Under the head of a hand-turned clamping screw sits a thrust piece that passes the clamping force to a spacer ring and houses a spring that keeps the screw tight. Take the head's flat underside as datum. The head is 36 mm across, with a central boss 12 mm in diameter and 8 mm long, and an M6 stud runs on from it. The spacer ring is 20 mm across with a 6.6 mm hole, and its face lies 12.8 mm from the datum. The disc spring measures 12.5 × 6.2 × 0.7 mm, is 1 mm high when free, and must work at 0.8 mm between the boss and this part, where it gives about 600 N. The screw is undone by gloved hands outdoors. Each crawler has two, so 40 are made a year.

The spring's working height has to come from the metal and not from the feel of a gloved hand. I make the recess 8.8 mm deep. When the head seats on the collar, its 8 mm boss leaves exactly 0.8 mm for the spring.

The recess is 12.8 mm wide, which clears the 12.5 mm spring and guides the boss. Below it a 4 mm floor with a 6.6 mm hole carries the spring and lets the stud through.

Outside, a rim 35 mm across and 2 mm thick lies under the head. From there the collar tapers to 20 mm, to match the ring. On that end face 600 N spreads over about 280 mm², or 2 N/mm², so aluminium is ample. It is all round work, turned from 6061-T6 bar and anodised black.

CAD program (CadQuery, mm):

```python
"""Disc collar. A thrust collar under the screw's head, with the disc spring in its recess; its wide face lies on z = 0."""

import cadquery as cq

CLEAR = {3: 3.4, 4: 4.5, 5: 5.5, 6: 6.6}  # clearance holes
HALF_Y = 100
DISC_Y = 118
COLLAR_D, COLLAR_RIM = 35, 2
DISC_BOSS_L = 8
SIZE_RING_D, SIZE_RING_T = 20, 5.2  # the spacer ring: its diameter and thickness
DISC_SPRING_D = 12.5
DISC_SPRING_L = 0.8
COLLAR_L = DISC_Y - HALF_Y - SIZE_RING_T

COLLAR_BORE, COLLAR_BORE_L = DISC_SPRING_D + 0.3, DISC_BOSS_L + DISC_SPRING_L

hole, recess = CLEAR[6] / 2, COLLAR_BORE / 2
collar = (
    cq.Workplane("XZ")
    .polyline([
        (recess, 0),
        (COLLAR_D / 2, 0),
        (COLLAR_D / 2, -COLLAR_RIM),
        (SIZE_RING_D / 2, -COLLAR_L),
        (hole, -COLLAR_L),
        (hole, -COLLAR_BORE_L),
        (recess, -COLLAR_BORE_L),
    ])
    .close()
    .revolve(360, (0, 0), (0, 1))
)

result = collar
```
